On top of the milling head, the spindle's upper end turns in the open at up to 1600 rpm. It needs a cover that keeps hands and chips away from it, yet lets the operator change tools.

The cover stands on a bearing housing, whose flat top is the datum. This flange is 222 mm across with a 110 mm bore. Four M8 cap screws, with 13 mm heads, pass through it on a 202 mm circle and hold the housing to the head; their length is free.

The drawbar, which pulls the tool into the spindle, ends in a 27 mm hexagon. With the spindle raised, the hexagon stands from 16 mm below the datum to 26 mm above. Below it is a 46 mm collar. The drawbar is drawn out upward, with the cover in place. A socket spanner must fit over the hexagon.

No load but knocks and a dropped spanner. 300 a year.

The cap is 24 mm high, so only the last 2 mm of the turning hexagon stand out of it. The operator can find it with a socket, but left bare at 1600 rpm its corners could still catch a sleeve or a glove.

The opening on top is 56 mm wide. That passes the drawbar's 46 mm collar with 5 mm all round, and leaves room for a socket on the 27 mm hexagon. Left open, it would let in fine chips, and a finger too: 12 mm stay free beside the hexagon's corners. A smaller opening doesn't cure that, as the collar has to pass. So the cap is made to carry a hinged lid, 80 mm across, which covers 12 mm of the roof all round the opening. The lid is hollow by at least 7 mm, which clears the hexagon by 5 mm, and a switch lets the spindle run only while it is shut. The lid has to be opened at every tool change.

The lid, its hinge block and the switch are pieces of their own, and I ask them of the head's designer; without them the cap does not keep hands off the turning drawbar. The block has a seat of 60 x 30 mm on the roof, behind the opening, with two M6 holes 40 mm apart, 60 mm behind the spindle's axis. The lid must swing back clear of the opening, so that socket and drawbar pass. It must force the switch's contact open before its edge has risen 6 mm, which is too little for a finger. The switch cuts the drive but does not lock the lid, and the spindle takes time to run down. That time has to be measured on the first machine: if a hand can reach the hexagon sooner, the lid needs a lock as well.

The flange matches the housing's 222 mm and is 8 mm thick. Its four 9 mm holes take the screws that already hold the housing, so the housing needs no further threads. The raised part starts at 182 mm, which leaves 3.5 mm beside the screw heads.

I make it of cast iron, turned all over. The roof is 8 mm thick, which stands up to a dropped spanner and is enough for the M6 threads. Apart from the screw holes the part is fully round, so one lathe does nearly all the work.

The model, in FreeCAD:

```python
"""Head cap."""

import FreeCAD as App
import Part
from FreeCAD import Vector
from math import cos, radians, sin


def circle(d, n, start=0):
    angles = [radians(start + 360 * k / n) for k in range(n)]
    return [(d / 2 * cos(a), d / 2 * sin(a)) for a in angles]


SLEEVE_SCREWS = 202
LID_SCREWS = [(-20, 60), (20, 60)]  # M6, for the hinge block of the lid

# Flange and tapered top, with the top's outer rim rounded
flange = Part.makeCylinder(222 / 2, 8)
top = Part.makeCone(182 / 2, 176 / 2, 16, Vector(0, 0, 8))
rim = [e for e in top.Edges
       if isinstance(e.Curve, Part.Circle) and abs(e.CenterOfMass.z - 24) < 1e-3]
top = top.makeFillet(5, rim)
cap = flange.fuse(top).removeSplitter()

# Recess from below and central opening
cap = cap.cut(Part.makeCylinder(150 / 2, 16))
cap = cap.cut(Part.makeCylinder(56 / 2, 24))

for x, y in circle(SLEEVE_SCREWS, 4, 45):
    cap = cap.cut(Part.makeCylinder(9 / 2, 8, Vector(x, y, 0)))

# Tapping holes through the roof
for x, y in LID_SCREWS:
    cap = cap.cut(Part.makeCylinder(5 / 2, 8, Vector(x, y, 16)))

result = cap.removeSplitter()
Part.show(result)
```
